A robot's camera post folds forward by 90° for transport. This part is the moving half of its hinge and the foot of the post.

Requirements, measured from the hinge axis with the post upright:

- It turns in a bracket with a 34 mm slot, whose cheeks are drawn together by a 40 mm hand knob with an M8 stud on the axis. The slot is open down to 45 mm below the axis.
- A 6 mm plate lies 25 mm above the axis and also stops the hinge. It has a 28.2 mm hole on the post's centre line and a 5.5 mm hole 23 mm behind it.
- A tube of 28 mm bore stands on that plate. It has a 5.5 mm cross hole 16 mm above its foot, parallel to the hinge axis.
- Post and head weigh about 2 kg, centred some 250 mm above the axis, and see jolts of 3 g.
- Outdoor use, 100 a year.

I make hinge eye and spigot from one block of 6061-T6, so no joint lies between the hinge and the tube.

The body is 33.9 mm wide. At the slot's own 34 mm it would have no play to enter and turn, least of all once anodised; with 0.1 mm the knob only has to spring the cheeks onto it. Below the axis it is rounded to 18 mm on the folding side. No corner of the body lies more than 40 mm from the axis, so it turns clear of the slot's floor at 45 mm. Its flat top, 25 mm up, carries the plate. The body reaches 30 mm back to give the M5 thread for the plate's screw enough metal.

The spigot is 27.8 mm thick, passes through the plate and stands 28 mm into the tube. A 5 mm cross hole takes the tube's screw. At 3 g the post pushes with 59 N, and 0.22 m above the plate this makes 13 Nm. That is about 6 MPa in the plain spigot, so stiffness and fit matter more than strength.

The clamp alone does not hold this jolt. About the hinge axis, 0.25 m below, the same push makes 15 Nm. A hand gives the knob about 3 Nm, which draws the cheeks in with some 1.9 kN; at a friction of 0.2 and a mean radius of 12 mm the two faces hold only 9 Nm, and the post could fold forward. So the body has a 6.1 mm cross hole 16 mm straight behind the axis, for a 6 mm steel ball-lock pin. It is put in from the side away from the knob, and pulled out to fold the post. Even with no help from friction the jolt loads it with 0.94 kN, which is little for 6 mm of steel in double shear. I ask the bracket's designer for the same 6.1 mm hole through both cheeks, in line with mine when the post is upright; until they have it, the post is not locked.

The outline is milled with the block on its side, the spigot on end. Anodising protects it outdoors.

The part in FreeCAD (millimetres):

```python
"""Post knuckle."""

import FreeCAD as App
import Part
from FreeCAD import Vector
from math import radians, tan

POST_HALF = 25
POST_SLOT = 17
POST_BORE = 28
LEDGE_T = 6
LEDGE_SCREW = 23
POST_PIN = 16
SLOT_PLAY = 0.1  # lets the anodised body enter the bracket's slot and turn
LOCK_AT, LOCK_HOLE = 16, 6.1  # a 6 mm pin behind the axis keeps the post upright in a jolt
PITCH = {5: 0.8}


def pad(points, start, end):
    """Extrudes the corners (x, z) or (x, z, radius) between two coordinates of Y."""
    corners = [Vector(p[0], start, p[1]) for p in points]
    solid = Part.Face(Part.makePolygon(corners + corners[:1])).extrude(Vector(0, end - start, 0))
    for x, z, r in [p for p in points if len(p) > 2]:
        middle = Vector(x, (start + end) / 2, z)
        solid = solid.makeFillet(r, [e for e in solid.Edges if (e.CenterOfMass - middle).Length < 1e-3])
    return solid


def shaft(start, d, end, lead=0.5):
    """A round from z = start to z = end, with a lead-in chamfer at its top."""
    solid = Part.makeCylinder(d / 2, end - start, Vector(0, 0, start))
    return solid.makeChamfer(lead, [e for e in solid.Edges if abs(e.CenterOfMass.z - end) < 1e-3])


def hole(x, z, d):
    return Part.makeCylinder(d / 2, 2 * POST_SLOT, Vector(x, -POST_SLOT, z), Vector(0, 1, 0))


def tapped(x, z, m, depth):
    """Blind threads, drilled two pitches deeper."""
    drill = m - PITCH[m]
    bottom = depth + 2 * PITCH[m]
    profile = [
        (0, 0),
        (m / 2, 0),
        (m / 2, -depth),
        (drill / 2, -depth),
        (drill / 2, -bottom),
        (0, -bottom - drill / 2 / tan(radians(70))),
        (0, 0),
    ]
    face = Part.Face(Part.makePolygon([Vector(x + r, 0, z + h) for r, h in profile]))
    return face.revolve(Vector(x, 0, z), Vector(0, 0, 1), 360)


POST_FROM = POST_HALF + LEDGE_T
BODY_HALF = POST_SLOT - SLOT_PLAY / 2

knuckle = pad([(-18, -18, 18), (18, -18, 14), (30, 10, 8), (30, POST_HALF), (-18, POST_HALF)], -BODY_HALF, BODY_HALF)
knuckle = knuckle.fuse(shaft(POST_HALF - 1, POST_BORE - 0.2, POST_FROM + 28)).removeSplitter()
knuckle = knuckle.cut(hole(0, 0, 8.2))
knuckle = knuckle.cut(hole(LOCK_AT, 0, LOCK_HOLE))  # the bracket's cheeks still need the same hole
knuckle = knuckle.cut(hole(0, POST_FROM + POST_PIN, 5))
knuckle = knuckle.cut(tapped(LEDGE_SCREW, POST_HALF, 5, 11))

result = knuckle
Part.show(result)
```
